The last turning piece of a welding robot's wrist carries the torch, and the torch cable passes through it. Measured back from the tool face, it sits in a crossed-roller bearing (bore 60 mm) from 20 to 28 mm, and a lip seal runs on 65 mm diameter at 10 to 15 mm. The fixed housing ends at 10 mm. A gear clamps the bearing's inner ring from behind with eight M2.5 screws on 55 mm. A liner of 50.02 mm is pressed through the middle. Tools need a 62 mm spigot, 5 mm high, eight M4 on 56 mm and a 4 mm pin at 22.5 degrees between two screws. The load is 6 kg, centred 100 mm ahead, with 12 N·m of twist at peak. A 2.5 mm blade must show the zero position against the housing, whose notch for it lies at 90 degrees on the same scale as the pin. 150 are needed yearly.

Bearing and liner leave a ring only 5 mm thick, with threads in it, so I choose 42CrMo4. It is turned, then ground on the seats and in the bore, because bearing, seal and liner all need true diameters. It is blackened.

From the rear, the outside steps from 60 mm for the bearing to 65 mm for the seal, then to an 80 mm collar and the 62 mm spigot. The 65 mm step is also the bearing's shoulder. The rear face stops 0.2 mm short of the bearing's, so the gear clamps the ring and not the flange. The collar runs 1 mm clear of the housing and covers the seal.

The M4 threads lie in the spigot's wall with about 1 mm of steel on each side. That is the weak spot, and the given circle and bore fix it. The M2.5 threads are turned 22.5° from them. A notch 2 mm deep in the collar takes the zero blade.

The model, in build123d:

```python
"""Tool flange. z points toward the tool; the tool face lies at z = 150, the rear face at z = 122.2."""

import math
from typing import NamedTuple
from build123d import *

class Screws(NamedTuple):
    """A set of like screws. Each place is the face under a head, its z pointing out of the work; grip is what the screw passes before its thread."""
    d: float
    length: float
    grip: float
    places: list


def up(x=0, y=0, z=0):
    return Pos(x, y, z)


def down(x=0, y=0, z=0):
    return Pos(x, y, z) * Rot(180, 0, 0)


def circle_of(place, diameter, count, start=0):
    """Places evenly spaced on a bolt circle."""
    return [place * Pos(*polar(diameter / 2, start + 360 * k / count)) for k in range(count)]


FLANGE_REACH = 150
PITCH = {2.5: 0.45, 3: 0.5, 4: 0.7, 5: 0.8, 6: 1, 8: 1.25, 10: 1.5, 12: 1.75}
PILOT_PLAY = 0.04  # comes off every spigot
NOTCH = (2.5, 2)
ROLL_BORE = 50
FLANGE_GEAR_X = 109
FLANGE_BEARING_X = 122
FLANGE_BEARING = (60, 76, 8)
HOUSING_FRONT = 140
FLANGE_SEAL = (65, 75, 5)
BEARING_NIP = 0.2
FLANGE_BACK = FLANGE_BEARING_X + BEARING_NIP
FLANGE_GEAR_SCREWS = Screws(2.5, 18, FLANGE_BACK - FLANGE_GEAR_X, circle_of(down(z=FLANGE_GEAR_X), 55, 8, 22.5))
FLANGE_SPIGOT, FLANGE_SPIGOT_HEIGHT, FLANGE_COLLAR, TOOL_CIRCLE = 62, 5, 80, 56  # hollow tool flange: 8 x M4 on 56, pin 4 at 22.5 degrees
TOOL_SCREWS = Screws(4, 12, 6, circle_of(up(z=FLANGE_REACH + 6), TOOL_CIRCLE, 8))
TOOL_PIN = up(*polar(TOOL_CIRCLE / 2, 22.5), FLANGE_REACH)
COLLAR_NOTCH = (up(z=FLANGE_REACH - FLANGE_SPIGOT_HEIGHT) * Rot(0, 0, 90), 36, 42)


def outline(points, inset=0.0):
    """The face inside corners (x, y) or (x, y, radius), with every side moved inward by inset."""
    spots = [Vector(p[0], p[1]) for p in points]
    sense = math.copysign(1, sum(a.cross(b).Z for a, b in zip(spots, spots[1:] + spots[:1])))
    runs = []
    for k, here in enumerate(spots):
        coming, going = (here - spots[k - 1]).normalized(), (spots[(k + 1) % len(spots)] - here).normalized()
        turn = math.atan2(coming.cross(going).Z, coming.dot(going))
        middle = Vector(-(coming + going).Y, (coming + going).X).normalized()
        here += middle * (sense * inset / math.cos(turn / 2))
        radius = max(points[k][2] - inset * math.copysign(1, turn * sense), 0.5) if len(points[k]) > 2 else 0
        back = radius * math.tan(abs(turn) / 2)
        runs.append((here - coming * back, here + middle * math.copysign(radius / math.cos(turn / 2) - radius, turn), here + going * back))
    edges = []
    for (start, crest, end), following in zip(runs, runs[1:] + runs[:1]):
        if (end - start).length > 1e-6:
            edges.append(Edge.make_three_point_arc(start, crest, end))
        if (following[0] - end).length > 1e-6:
            edges.append(Edge.make_line(end, following[0]))
    face = Face(Wire(edges))
    return face if face.normal_at().Z > 0 else -face


def oblong(width, height, radius=0, x=0, y=0):
    return [(x + i * width / 2, y + j * height / 2, *([radius] if radius else [])) for i, j in ((-1, -1), (1, -1), (1, 1), (-1, 1))]


def prism(points, place, depth, draft=0, edge=0):
    """An outline on place, drawn along its z (backward if depth is negative), with draft and a rounded far edge."""
    least = edge + abs(depth) * math.tan(math.radians(max(draft, 0))) + 0.5 if edge or draft else 0
    points = [(*p[:2], max(p[2], least)) if len(p) > 2 else p for p in points]
    if draft:
        lean = abs(depth) * math.tan(math.radians(draft))
        solid = Solid.make_loft([outline(points).outer_wire(), Pos(0, 0, depth) * outline(points, lean).outer_wire()], ruled=True)
    else:
        solid = Solid.extrude(outline(points), (0, 0, depth))
    if edge:
        solid = solid.fillet(edge, solid.faces().sort_by(Axis.Z)[-1 if depth > 0 else 0].edges())
    return place * solid


def turned(profile, place=Location()):
    """A profile of (radius, z) corners revolved about the z of place."""
    return place * Solid.revolve(Plane.XZ * outline(profile), 360, Axis.Z)


def cut(*shapes):
    add(shapes, mode=Mode.SUBTRACT)


def holes(places, d, depth, lead_in=0, above=0):
    """Flat-bottomed holes that go depth below each place and start above it."""
    mouth = [(d / 2, -lead_in), (d / 2 + lead_in, 0), *([(d / 2 + lead_in, above)] if above else [])] if lead_in else [(d / 2, above)]
    with Locations(*places):
        cut(turned([(0, -depth), (d / 2, -depth), *mouth, (0, above)]))


def drilled_holes(places, d, depth):
    """Blind holes with a drill's point, whose tip is that deep."""
    with Locations(*places):
        cut(turned([(0, 0), (d / 2, 0), (d / 2, 0.3 * d - depth), (0, -depth)]))


def reamed_holes(places, d, depth):
    """Blind holes for pins, each with the end of its drilled hole."""
    holes(places, d, depth)
    drilled_holes(places, d - 0.2, depth + 0.6 + 0.3 * d)


def notch(face, start, end):
    """A zero notch along the x of a machined face."""
    width, depth = NOTCH
    return prism(oblong(end - start + width, width, width / 2, (start + end) / 2), face, -depth)


def thread_depth(screws):
    return math.ceil(screws.length - screws.grip + 1.5 * PITCH[screws.d])


def tapped_holes(screws, above=0):
    """The threads that the screws go into, drilled three pitches deeper than they are tapped."""
    d, pitch, depth = screws.d, PITCH[screws.d], thread_depth(screws)
    core, drilled = (d - pitch) / 2, depth + 3 * pitch
    with Locations(*thread_starts(screws)):
        cut(turned([(0, above), (d / 2, above), (d / 2, -depth), (core, -depth), (core, -drilled), (0, -drilled - 0.6 * core)]))


def thread_starts(screws):
    return [at * up(z=-screws.grip) for at in screws.places]


COLLAR_Z = FLANGE_REACH - FLANGE_SPIGOT_HEIGHT
FLANGE = [(ROLL_BORE / 2, FLANGE_BACK), (FLANGE_BEARING[0] / 2 - 0.3, FLANGE_BACK), (FLANGE_BEARING[0] / 2, FLANGE_BACK + 0.3), (FLANGE_BEARING[0] / 2, FLANGE_BEARING_X + FLANGE_BEARING[2]),
          (FLANGE_SEAL[0] / 2 - 0.5, FLANGE_BEARING_X + FLANGE_BEARING[2]), (FLANGE_SEAL[0] / 2, FLANGE_BEARING_X + FLANGE_BEARING[2] + 1.5), (FLANGE_SEAL[0] / 2, HOUSING_FRONT + 1), (FLANGE_COLLAR / 2, HOUSING_FRONT + 1),
          (FLANGE_COLLAR / 2, COLLAR_Z), ((FLANGE_SPIGOT - PILOT_PLAY) / 2, COLLAR_Z), ((FLANGE_SPIGOT - PILOT_PLAY) / 2, FLANGE_REACH - 0.3), (FLANGE_SPIGOT / 2 - 0.3, FLANGE_REACH), (ROLL_BORE / 2, FLANGE_REACH)]

with BuildPart() as flange:
    add(turned(FLANGE))
    tapped_holes(TOOL_SCREWS)
    tapped_holes(FLANGE_GEAR_SCREWS)
    reamed_holes([TOOL_PIN], 4, 7)
    cut(notch(*COLLAR_NOTCH))

result = flange.part
```
